When a bench drill's lever reaches the end of its travel, a toothed sector inside the head lands on this part. Datum: the head's middle plane.

- The sector is 8 mm thick and lands at the middle plane. Its edge will be cut to suit.
- Someone leaning on the lever with 100 N at 130 mm presses here with 500 N, 26 mm from the pivot.
- The aluminium head offers two bosses in line, 11.8 mm across, with outer faces at ±41 mm. The free span between them is about 60 mm. They may be drilled and recessed to suit.
- The stop may give 0.3 mm at most, and must not bend for good or work loose.
- It goes in after the sector, from outside, and comes out for service.
- Ends may stand 1 mm proud.
- 8,000 per year.

Taken as a beam on its ends, the bar sees 500 × 60 / 4 = 7,500 N mm. At 6 mm diameter that is 7,500 / 21.2 = 354 MPa, comfortable for quenched and tempered 42CrMo4. A 5 mm bar would reach 610 MPa and give 0.36 mm, which is too much. The 6 mm bar gives 500 × 60³ / (48 × 206,000 × 63.6) = 0.17 mm.

It slides in from one side through a 6.1 mm hole. That hole ends in the far boss in the drill's own cone, and a 4.2 mm hole goes on from there. The bar has a matching conical shoulder and then an M4 thread. A nut outside pulls the shoulder into the cone, which fixes the bar endwise without squeezing the thin-walled head together.

The nut sits in a hexagonal recess in the boss, so a screwdriver in the 1 mm slot at the plain end turns the bar to tighten it. Locking compound secures it. The bar is sawn from rod and turned at both ends, with a relief behind the thread, then zinc plated.

The model, in CadQuery:

```python
"""Stop bar."""

from math import radians, tan

import cadquery as cq

STOP_BOSS_Y = 41
STOP_D = 6
STOP_SHOULDER_Y = 35


def slope(angle):
    return tan(radians(angle))


def turned(outline):
    """A solid of revolution about z from (diameter, z) corners."""
    points = [(0, outline[0][1]), *[(d / 2, z) for d, z in outline], (0, outline[-1][1])]
    return cq.Workplane("XZ").polyline(points).close().revolve(360, (0, 0, 0), (0, 1, 0))


STOP_NECK = STOP_SHOULDER_Y + (STOP_D + 0.1 - 4) / 2 / slope(59)  # the shoulder seats in the drill's cone
STOP_BAR = [(STOP_D - 0.8, -STOP_BOSS_Y), (STOP_D, 0.4 - STOP_BOSS_Y), (STOP_D, STOP_SHOULDER_Y + 0.03), (4, STOP_NECK), (3.1, STOP_NECK),
            (3.1, STOP_NECK + 1.2), (4, STOP_NECK + 1.2), (4, STOP_BOSS_Y - 0.2), (3.1, STOP_BOSS_Y + 0.3)]

slot = cq.Workplane("XY", origin=(0, 0, -STOP_BOSS_Y)).box(10, 1, 1.5, centered=(True, True, False))
bar = turned(STOP_BAR).cut(slot)

result = bar
```
